A 0.81 kg glass laser block, inertia 0.00063 kg m², must rock ±0.07° about its axis and peak at 175°/s, carried by one of these parts at each end. Measured from the part's mounting face, the glass has a recess 30.05 mm round whose floor is at 15 mm and rim at 14 mm, with a 2.54 mm hole for a 2.5 mm pin at radius 13 (90°); a potted electrode with a 16 mm flange stands in the middle. Below, an aluminium housing offers an 80 mm bore, a 3.4 mm hole for the part's 3 mm dowel at 105°, and M3 screws at radius 36.5 at 60, 180 and 300°, on pads that flex as it grows. Above, the part hangs in an 80.6 mm bore on six M3 studs at the same radius, every 60°. Piezo plates of 6 × 8 × 0.4 mm, cemented on both sides of each spoke with their middles at radius 27.5, drive the motion. One part alone may take the block's 320 N along the axis, between −40 and +70 °C, and the glass does not grow. The yearly need is 600.

A peak of 175°/s at 0.07° needs 175 / (2π × 0.07) = 398 Hz, so the pair must give about 3,900 N m a radian. Six spokes each, 1.1 mm thick and 8 mm high, should give 4,100 with their plates, an estimate to be tested. At full swing they bear about 80 MPa, a third of yield.

Invar is chosen for the bond: over 60 K the hub slides only 1.1 µm on the glass at 14 mm radius, where stainless steel would slide 8.7 µm.

Rim and hub are turned from the hub's side in one chucking, the mounting face and the 2 mm recess inside it in a second; the piece is stress-relieved, then six openings are milled. Their 2.2 mm corners suit a cutter and leave a straight stretch for the plates. The hub ends at 14.8 mm, leaving 0.2 mm for epoxy, and its 22 mm bore clears the electrode. Hub and spokes start 2 mm above the mounting face, so they swing free. Under 320 N each spoke bends with 53 N, about 39 MPa.

CAD program (FreeCAD, mm):

```python
"""Dither hinge, with six spokes. The twelve of a pair, with their plates, give about 4,100 N m a radian: with 0.00063 kg m2 they ring near 400 Hz, and bear 80 MPa at full swing."""

import math
import FreeCAD as App
import Part
from FreeCAD import Vector

LEAD = 0.5  # lead-in chamfers
HINGE_D, HINGE_ID, HINGE_T, HINGE_PLAY = 80, 66, 10, 0.4  # the play leaves the rim free of its bore at every temperature
HUB_D = 30
HUB_BORE = 22
HUB_BOSS = 5
BOND_T = 0.2  # the bed of epoxy under the hub's whole face; a jig holds rim and block apart while it sets, and the pilot stays dry
HUB_PIN_R = 13
HUB_PIN_D = 2.5
SPOKE_AT, SPOKE_T, SPOKE_H = range(0, 360, 60), 1.1, 8
SPOKE_ROOT = 2.2
HINGE_BOLT_R = 36.5
HINGE_PIN_AT = 105
HINGE_PIN_D = 3


def polar(r, degrees):
    return r * math.cos(math.radians(degrees)), r * math.sin(math.radians(degrees))


def half_section(points):
    """The outline (r, z) of a turned piece."""
    corners = [Vector(r, 0, z) for r, z in points]
    return Part.Face(Part.makePolygon(corners + corners[:1]))


HINGE_BOLTS = [polar(HINGE_BOLT_R, a) for a in SPOKE_AT]
HINGE_PIN, HUB_PIN = polar(HINGE_BOLT_R, HINGE_PIN_AT), (0, HUB_PIN_R)
PRESS = 0.01
HINGE_R, HUB_TOP = (HINGE_D - HINGE_PLAY) / 2, HINGE_T + HUB_BOSS - BOND_T
HINGE_OUTSIDE = [(HINGE_R - LEAD, 0), (HINGE_R, LEAD), (HINGE_R, HINGE_T - LEAD), (HINGE_R - LEAD, HINGE_T),
                 (HUB_D / 2, HINGE_T), (HUB_D / 2, HUB_TOP - 0.3), (HUB_D / 2 - 0.3, HUB_TOP)]
HINGE_INSIDE = [(HUB_BORE / 2, HUB_TOP), (HUB_BORE / 2, HINGE_T - SPOKE_H), (HINGE_ID / 2, HINGE_T - SPOKE_H), (HINGE_ID / 2, 0)]
SECTOR_IN, SECTOR_OUT = HUB_D / 2 + 0.5, HINGE_ID / 2 - 0.2


def hinge_sectors():
    """The six openings that leave the spokes standing."""
    ring = Part.makeCylinder(SECTOR_OUT, HINGE_T).cut(Part.makeCylinder(SECTOR_IN, HINGE_T))
    start = (SECTOR_IN + SECTOR_OUT) / 2 - HINGE_ID / 4
    spoke = Part.makeBox(HINGE_ID / 2, SPOKE_T, HINGE_T, Vector(start, -SPOKE_T / 2, 0))
    sectors = ring.cut([spoke.rotated(Vector(0, 0, 0), Vector(0, 0, 1), a) for a in SPOKE_AT])
    return [s.makeFillet(SPOKE_ROOT, [e for e in s.Edges if e.BoundBox.ZLength > HINGE_T / 2])
            for s in sectors.Solids]


def hole(at, d):
    return Part.makeCylinder(d / 2, HUB_TOP + 2, Vector(at[0], at[1], -1))


hinge = half_section(HINGE_OUTSIDE + HINGE_INSIDE).revolve(Vector(0, 0, 0), Vector(0, 0, 1), 360)
hinge = hinge.cut(hinge_sectors())
holes = [hole(at, 3) for at in HINGE_BOLTS]
holes.append(hole(HINGE_PIN, HINGE_PIN_D - PRESS))
holes.append(hole(HUB_PIN, HUB_PIN_D - PRESS))
hinge = hinge.cut(holes).removeSplitter()

result = hinge
Part.show(result)
```
